Magnets and shaft of a servo rotor are joined by this core, which also closes the magnetic circuit. The shaft's seat is 22.04 mm across to h5, so at least 22.031 mm, and 30 mm long, centred on the stator; ahead of it is a 24 mm collar, behind it an 18 mm length. Outside sit three rows of eight magnets, 14 mm wide and 29 mm long, their backs curved to radius 19.53, with 0.9 mm spacers between the rows. The rows start from a fixed stop at the front. Bearing hubs limit the core to 46 mm ahead of the stator's middle and 48 mm behind. It passes 11.5 N m, turns at 6,000 rpm, needs low inertia, and must offer a place for balancing putty. The gap field is about 0.9 T. 10,000 are needed each year.

The field stands nearly still in the rotor, so solid S355 does instead of laminations, and the core is turned from tube. Outside, shoulder and reamed bore come from one chucking, which keeps them concentric.

It is 90 mm long and 39 mm across, which leaves 0.03 mm for glue. Only the middle 30 mm grips the shaft. Both ends are hollowed to 30 mm, 30 mm deep, which saves about 0.15 kg and 0.27 kg cm² and gives the putty a wall that centrifugal force presses it against. The remaining 4.5 mm carries half a magnet's flux, 7 mm × 0.9 T, at 1.4 T.

The press fit has at least 0.018 mm of interference with an H6 bore, about 59 MPa, and holds over 100 N m. A shoulder 41 mm across and 0.9 mm thick stops the first row, with a small relief beside it so that the magnets seat squarely.

The part in CadQuery (millimetres):

```python
"""Rotor core."""

import cadquery as cq

LEAD_IN = 0.3
CORE_D, CORE_L, CORE_BORE, CORE_HOLLOW_D, CORE_HOLLOW_L, CORE_SHOULDER_D = 39, 90, 22, 30, 30, 41
COMB_T = 0.9
RELIEF_W, RELIEF_DEEP = 1.5, 0.25  # clears the corner at the shoulder, so that the magnets seat squarely

bore, hollow, outside, shoulder, c = CORE_BORE / 2, CORE_HOLLOW_D / 2, CORE_D / 2, CORE_SHOULDER_D / 2, LEAD_IN
half = CORE_L / 2
hub, stop = half - CORE_HOLLOW_L, COMB_T - half
end = [(bore, hub - c), (bore + c, hub), (hollow, hub), (hollow, half - c), (hollow + c, half)]
skin = [(outside - c, half), (outside, half - c), (outside, stop + RELIEF_W), (outside - RELIEF_DEEP, stop + RELIEF_W), (outside - RELIEF_DEEP, stop),
        (shoulder, stop), (shoulder, c - half), (shoulder - c, -half)]  # the first row of magnets stops on the shoulder
core = (
    cq.Workplane("XZ")
    .polyline(end + skin + [(r, -z) for r, z in end[::-1]])
    .close()
    .revolve(360, (0, 0, 0), (0, 1, 0))
    .edges("%CIRCLE")
    .filter(lambda e: abs(e.radius() - hollow) < 0.01 and abs(abs(e.Center().z) - hub) < 0.01)
    .fillet(0.4)
)

result = core
```
